Hold the last clamp of a loop of cables and air hose beside a robot's wrist.

The bracket stands on a swivel unit round the tool axis. Its mounting face is 68 mm wide and reaches from 104 to 130 mm from that axis, with two M6 threads, 14 mm deep, at 117 mm, 20 mm apart. The lines must be held 226 mm from the axis and 54 mm above this face. The clamp has a 24 mm stem, pointing outward, with an M8 stud 11 mm long.

The wrist's side swings past up to 184 mm from the axis. With the wrist straight it does so only from 57 mm above the face, but at its full tilt of 130° from 28 mm above the face's middle, and from 14 mm at 20 mm to either side. Allow for a pull of 100 N any way at the clamp. Up to 1,500 a year.

The clamp's stem is 24 mm long, so it needs an upright face 202 mm from the axis. One strip of 4.76 mm mild steel, cut by laser and bent up once, gives both that face and the foot.

The foot is 40 mm wide and starts at the mounting face's inner edge, with two 6.6 mm holes. The upright's inner side lies at 197 mm, 13 mm outside the passing wrist. Inside 184 mm lie only the foot and its screws' heads, up to 11 mm high, which the wrist passes over. It is 70 mm high, which leaves 12 mm of metal above the clamp's hole, and its corners are rounded to 14 mm so the hose can't catch.

The worst pull of 100 N, up and inward, bends the foot at its screws with 100 × √(109² + 52²) mm = 12.1 Nm. Less the two holes, 26.8 mm of width remains, so the stress is about 120 MPa, half of S235's yield. The M8 thread is tapped in the plate; no nut stands toward the wrist. The stud's end does stand 6 mm out of the plate, at 191 mm, and clears the wrist by 7 mm.

CAD program (build123d, mm):

```python
"""Hose bracket."""

import math
from collections import namedtuple
from build123d import *

Holes = namedtuple("Holes", "way level spots d depth kind", defaults=["drill"])  # drill, flat, ream, tap or fine
CLEAR = {3: 3.4, 4: 4.5, 5: 5.5, 6: 6.6, 8: 9, 10: 11, 12: 13.5, 16: 17.5, 20: 22, 24: 26}


def grid(firsts, seconds):
    return [(a, b) for a in firsts for b in seconds]


PLATE = 4.76
SWIVEL_BOX = (-34, 34, 104, 130)
BRACKET_REACH, BRACKET_W, BRACKET_H, BRACKET_SPOTS = 202, 40, 70, grid([117], (-10, 10))
BRACKET_THREAD = Holes("+X", BRACKET_REACH, [(0, 54)], 8, PLATE, "tap")
BEND_R = 6


def point(way, level, spot=(0, 0)):
    a, b = spot
    return {"X": (level, a, b), "Y": (a, level, b), "Z": (a, b, level)}[way[-1]]


def sheet_at(axis, level):
    return {"X": Plane.YZ.offset(level), "Y": Plane.XZ.offset(-level), "Z": Plane.XY.offset(level)}[axis]


def disc(d, spot=(0, 0)):
    return Face(Wire.make_circle(d / 2, Plane((*spot, 0))))


def corners(points):
    """A closed outline as (start, middle or None, end). A point's third number rounds its corner, or chamfers it if negative."""
    marks = []
    for before, here, after in zip(points[-1:] + points[:-1], points, points[1:] + points[:1]):
        p, size = Vector(*here[:2]), here[2] if len(here) > 2 else 0
        u, v = (Vector(*before[:2]) - p).normalized(), (Vector(*after[:2]) - p).normalized()
        half = math.radians(u.get_angle(v)) / 2
        leg = size / math.tan(half) if size > 0 else -size
        marks.append((p + u * leg, p + (u + v).normalized() * (size / math.sin(half) - size) if size > 0 else None, p + v * leg))
    runs = [run for mark, following in zip(marks, marks[1:] + marks[:1]) for run in (mark, (mark[2], None, following[0]))]
    return [run for run in runs if (run[0] - run[2]).length > 1e-6]


def outline(points):
    return Face(Wire([Edge.make_line(a, b) if m is None else Edge.make_three_point_arc(a, m, b) for a, m, b in corners(points)]))


def prism(sketch, axis, start, end, edges=(0, 0), mode=Mode.ADD):
    """Extrudes a sketch between two levels, and rounds the rims at its start and end, or chamfers them if negative."""
    solid = Solid.extrude(sheet_at(axis, start) * sketch, point(axis, end - start))
    for level, r in zip((start, end), edges):
        if r:
            rim = solid.edges().filter_by_position(getattr(Axis, axis), level - 0.01, level + 0.01)
            solid = solid.fillet(r, rim) if r > 0 else solid.chamfer(-r, None, rim)
    add(solid, mode=mode)


def angle_piece(foot, leg, width, reach):
    """Plate bent up once: the foot lies on z = 0, and the leg, drawn as (y, z), has its outer face at x = reach."""
    outer = BEND_R + PLATE
    bend = outline([(reach - outer, 0), (reach, 0, outer), (reach, outer), (reach - PLATE, outer), (reach - PLATE, PLATE, BEND_R), (reach - outer, PLATE)])
    with BuildPart() as piece:
        prism(foot, "Z", 0, PLATE)
        prism(bend, "Y", -width / 2, width / 2)
        prism(leg, "X", reach - PLATE, reach)
    return piece.part


def both_sides(half):
    """An outline from its right half."""
    return outline(half + [(-a, *rest) for a, *rest in reversed(half)])


def hose_bracket_form():
    outer, half = BEND_R + PLATE, BRACKET_W / 2
    foot = outline([(SWIVEL_BOX[2], -half, 4), (BRACKET_REACH - outer, -half), (BRACKET_REACH - outer, half), (SWIVEL_BOX[2], half, 4)]) - [disc(CLEAR[6], spot) for spot in BRACKET_SPOTS]
    leg = both_sides([(half, outer), (half, BRACKET_H, 14)]) - disc(BRACKET_THREAD.d, BRACKET_THREAD.spots[0])
    return foot.face(), leg.face(), BRACKET_W, BRACKET_REACH


result = angle_piece(*hose_bracket_form())
```
